At 2,600 rpm this impeller must lift 16 m³ of pool water an hour through a round duct and need no more than 0.3 N m. Datum: the top end of the vertical motor shaft, Z up.

The shaft is 8 mm across with one flat, 7 mm across, from Z = -13.5 to 0, and has an M4 thread in its end. It turns counter-clockwise seen from above. The duct's bore is 86 mm from Z = -11 upward. The shaft's seal housing ends at Z = -19. A finger guard sits above: near the duct's wall no blade may rise beyond Z = 4, and at the middle there is room up to Z = 19.

The water has passed a filter but still carries fine sand and chlorine. The motor starts and stops several times a day. 15,000 a year.

For much flow at little pressure I choose an open axial impeller with three helical blades. It is 82 mm across, which leaves 2 mm to the duct. With a pitch of 34 mm at 2,600 rpm it would move 1.47 m/s × 5,100 mm² = 27 m³/h without slip, so the required 16 is 59% of that. I expect about 0.24 N m, to be tested.

Each blade spans 100°, so 20° stays free between neighbours. The mould can then open straight along the axis, its parting following each blade and stepping down in the gaps, with no slides. Glass-filled polypropylene keeps the 2.2 mm blades stiff in water.

The bore has a flat that carries the torque and tapers to 0.04 mm of play at the top. An M4 screw clamps the hub's 3 mm end wall. The helix is left-handed to suit the rotation, and the water's drag tightens the screw.

CAD program (FreeCAD, mm):

```python
"""Impeller. Z = 0 is the hub's lower end, 13 mm below the top end of the shaft, which is the brief's datum.
PUMP_SHAFT_TOP and IMPELLER_Z are heights in the whole robot; only their difference counts here."""

import math
import FreeCAD as App
import Part
from FreeCAD import Vector

DRAFT = 0.012                 # slope of the blades' roots and the screw's hole, 0.7 degrees
PUMP_SHAFT_TOP = 232
IMPELLER_Z, IMPELLER_R, IMPELLER_PITCH, BLADE_ARC, BLADE_T, BLADE_Z = 219, 41, 34, 100, 2.2, 9.5    # 16 m3/h at 2600 rpm, 0.24 N m


def profile(*points):
    """A section through points (r, z)."""
    return Part.makePolygon([Vector(r, 0, z) for r, z in (*points, points[0])])


def post(d, z0, z1, draft=DRAFT):
    """A round boss or cored hole, d across at z0, that narrows toward z1."""
    tip = d / 2 - abs(z1 - z0) * draft
    return Part.makeCone(d / 2, tip, abs(z1 - z0), Vector(0, 0, z0), Vector(0, 0, z1 - z0))


def flatted(d, across, z):
    """The section of a shaft with one flat, at height z."""
    r = d / 2
    h = across - r
    w = math.sqrt(r * r - h * h)
    flat = Part.LineSegment(Vector(w, h, z), Vector(-w, h, z))
    arc = Part.Arc(Vector(-w, h, z), Vector(0, -r, z), Vector(w, h, z))
    return Part.Wire([flat.toShape(), arc.toShape()])


def blade(arc, inner, outer, low, high):
    """A slab of the impeller's left-hand helix, between two heights about its middle."""
    steps = [arc * (k / 6 - 0.5) for k in range(7)]
    sections = []
    for a in steps:
        section = profile((inner, low), (outer, low), (outer, high), (inner, high))
        section.Placement = App.Placement(Vector(0, 0, BLADE_Z - IMPELLER_PITCH * a / 360), App.Rotation(Vector(0, 0, 1), a))
        sections.append(section)
    return Part.makeLoft(sections, True, False, False, 8)    # solid, smooth, open, degree up to 8


def polar(shape, count):
    """Copies of a shape, evenly spaced about the Z axis."""
    return [shape.rotated(Vector(0, 0, 0), Vector(0, 0, 1), 360 * k / count) for k in range(count)]


top = PUMP_SHAFT_TOP - IMPELLER_Z
hub = profile((0, 0), (7.4, 0), (7.15, top + 4.2), (6, top + 5), (4.8, top + 5), (4.7, top + 3), (0, top + 3))
part = Part.Face(hub).revolve(Vector(0, 0, 0), Vector(0, 0, 1), 360)

part = part.fuse(polar(blade(BLADE_ARC, 6, IMPELLER_R, -BLADE_T / 2, BLADE_T / 2), 3)).removeSplitter()
root = blade(BLADE_ARC - 4, 6.5, 9, -20, 0).common(post(15.6, 20, 0))
part = part.fuse(polar(root, 3)).removeSplitter()

part = part.cut(Part.makeLoft([flatted(8.32, 7.32, 0), flatted(8.04, 7.04, top)], True))
part = part.cut(post(4.4, top + 4, top - 1))

result = part.removeSplitter()
Part.show(result)
```
